Between the two shoulder cheeks of the arm lies the shoulder motor, and wires come up beside it. A hood in two halves keeps fingers and drips off both; this is the front half.

Datum is the shoulder hinge, x forward, heights down from it. The turntable's top is at 131 mm and has a radius of 84 mm. The raw cheeks are 82 mm apart. The motor is 40 mm square, lies along the hinge at x = −26, 108.6 mm down, and runs out through both cheeks. The rear half meets yours over the motor's middle. Wires rise at x = 0 and leave sideways, up to x = 41.

Looking forwards, the turntable has M3 threads at x = 62, 24 mm to the right of the middle and 28 to the left, and at x = 68, 4 mm to the left.

At its lowest, the arm's underside is 72 mm down at x = 0, 82 at x = 48 and 108 at x = 84. The hood must come out forwards with the arm in place. Warm air needs a way out. 60 a year.

The hood is a thin shell that nobody leans on, so I print it in ABS V0 and paint it.

It is 80 mm wide, which leaves 1 mm to each raw cheek. Over the motor the roof is 84 mm down, and its underside clears the motor by 2.1 mm. It then drops to 100 mm and falls away toward the turntable's edge, as the arm dips there. Roof and walls are 2.5 to 3 mm.

The sides are open up to x = 42, so motor and wires pass into the cheeks and the hood slides forwards off them. The rear edge stops 0.3 mm short of the motor's centreline, so the halves don't press on each other.

Three 9 mm posts stand on the turntable. The screws' heads seat 10 mm above it, below the sloping roof. A slot of 3 x 14 mm in the slope lets the warm air out.

CAD program (build123d, mm):

```python
"""Front deck. The origin is on the shoulder hinge, midway between the cheeks: x forward, y up, z along the hinge to the right."""

import math
from build123d import *

CAST_PLAY = 1
WALL, GAP = 2.5, 0.3  # printed covers and their play
CLEAR = {2.5: 2.9, 3: 3.4, 4: 4.5, 5: 5.5, 6: 6.6, 8: 9}
BELT_PITCH = 3
BELT = {"J1": (28, 56, 219), "J2": (28, 56, 351), "J3": (20, 40, 360), "J4": (22, 36, 171), "J5": (20, 54, 240), "J6": (20, 20, 258)}  # teeth, teeth, length


def pitch_radius(teeth):
    return teeth * BELT_PITCH / (2 * math.pi)


def centres(axis):
    """The distance between the two pulleys that the belt's length gives."""
    small, large, length = pitch_radius(BELT[axis][0]), pitch_radius(BELT[axis][1]), BELT[axis][2]
    free = length - math.pi * (small + large)
    return round((free + math.sqrt(free**2 - 8 * (large - small) ** 2)) / 4, 1)


BASE_R = 84
CHEEK_IN = 41
TABLE = -141
TABLE_TOP = -131
J2_SERVO = (-26, -math.sqrt(centres("J2") ** 2 - 26**2))
DECK = [(90, TABLE_TOP), (48, -100, 20), (16, -100, 12), (-3, -84, 10), (-51, -84, 10), (-90, TABLE_TOP)]
DECK_SCREWS, DECK_SEAT = [(-4, 68), (24, 62), (-28, 62), (-16, -70), (16, -70)], -121  # z, x
ACROSS = {"X": Plane.YZ, "Y": Plane.ZX, "Z": Plane.XY}


def wrap(circles, grow=0):
    """The face that a taut band shuts in, anticlockwise round circles (x, y, r); a negative r is a hollow."""
    circles = [(Vector(x, y), r + grow) for x, y, r in circles]
    spans = []
    for (a, ra), (b, rb) in zip(circles, circles[1:] + circles[:1]):
        side = (b - a).normalized().rotate(Axis.Z, -math.degrees(math.acos((ra - rb) / (b - a).length)))
        spans.append((a + side * ra, b + side * rb))
    edges = []
    for (p, q), (onward, _) in zip(spans, spans[1:] + spans[:1]):
        edges.append(Edge.make_line(p, q))
        if (onward - q).length > 1e-6:
            edges.append(Edge.make_tangent_arc(q, q - p, onward))
    return Face(Wire(edges))


def outline(corners):
    """A polygon of corners (x, y) or (x, y, radius)."""
    face = Face(Wire.make_polygon([c[:2] for c in corners]))
    for x, y, r in (c for c in corners if len(c) == 3):
        face = face.fillet_2d(r, [face.vertices().sort_by_distance((x, y, 0))[0]])
    return face if face.normal_at().Z > 0 else -face


def disc(d, at=(0, 0)):
    return Pos(*at) * Face(Wire.make_circle(d / 2))


def oblong(w, h, r, at=(0, 0)):
    return outline([(at[0] + i * w / 2, at[1] + j * h / 2, *([r] if r else [])) for i, j in ((-1, -1), (1, -1), (1, 1), (-1, 1))])


def slot(d, a, b):
    return wrap([(*a, d / 2), (*b, d / 2)])


def prism(face, start, end, axis="Z", draft=0, edge=0):
    """A face drawn along an axis, narrowing by the draft, with its far edge rounded."""
    plane, way = ACROSS[axis].offset(start), math.copysign(1, end - start)
    if draft:
        solid = Solid.extrude_taper(plane * (face if way > 0 else -face), plane.z_dir * (end - start), draft)
    else:
        solid = Solid.extrude(plane * face, plane.z_dir * (end - start))
    return solid.fillet(edge, solid.faces().sort_by(Axis((0, 0, 0), plane.z_dir * way))[-1].edges()) if edge else solid


def rod(d, start, end, axis="Z", at=(0, 0)):
    return prism(disc(d, at), start, end, axis)


def rods(d, start, end, points, axis="Z"):
    return [rod(d, start, end, axis, at) for at in points]


def cut(*tools):
    add(list(tools), mode=Mode.SUBTRACT)


def deck(way):
    """Half of the hood over the shoulder's servo; each half draws out from under the arm."""
    side, seam = CHEEK_IN - CAST_PLAY, J2_SERVO[0]
    inner = [(x - math.copysign(1.8, x - seam), y - WALL, *r) for x, y, *r in DECK]
    add(prism(outline(DECK), -side, side) & rod(2 * BASE_R, TABLE, 0, "Y"))
    cut((prism(outline(inner), -side + WALL, side - WALL) & rod(2 * (BASE_R - WALL), TABLE, 0, "Y")) - rods(9, TABLE, 0, DECK_SCREWS, "Y"))
    cut(prism((outline(inner) & oblong(90, 100, 0, (-3, -100))).face(), -CHEEK_IN, CHEEK_IN))
    cut(*rods(CLEAR[3], TABLE, DECK_SEAT, DECK_SCREWS, "Y"), *rods(6.2, DECK_SEAT, 0, DECK_SCREWS, "Y"))
    split(bisect_by=Plane((seam + way * GAP, 0, 0), z_dir=(way, 0, 0)))


with BuildPart() as part:
    deck(1)
    cut(prism(slot(3, (4, 61), (15, 61)), -116, -100, "Y"))  # vent

result = part.part
```
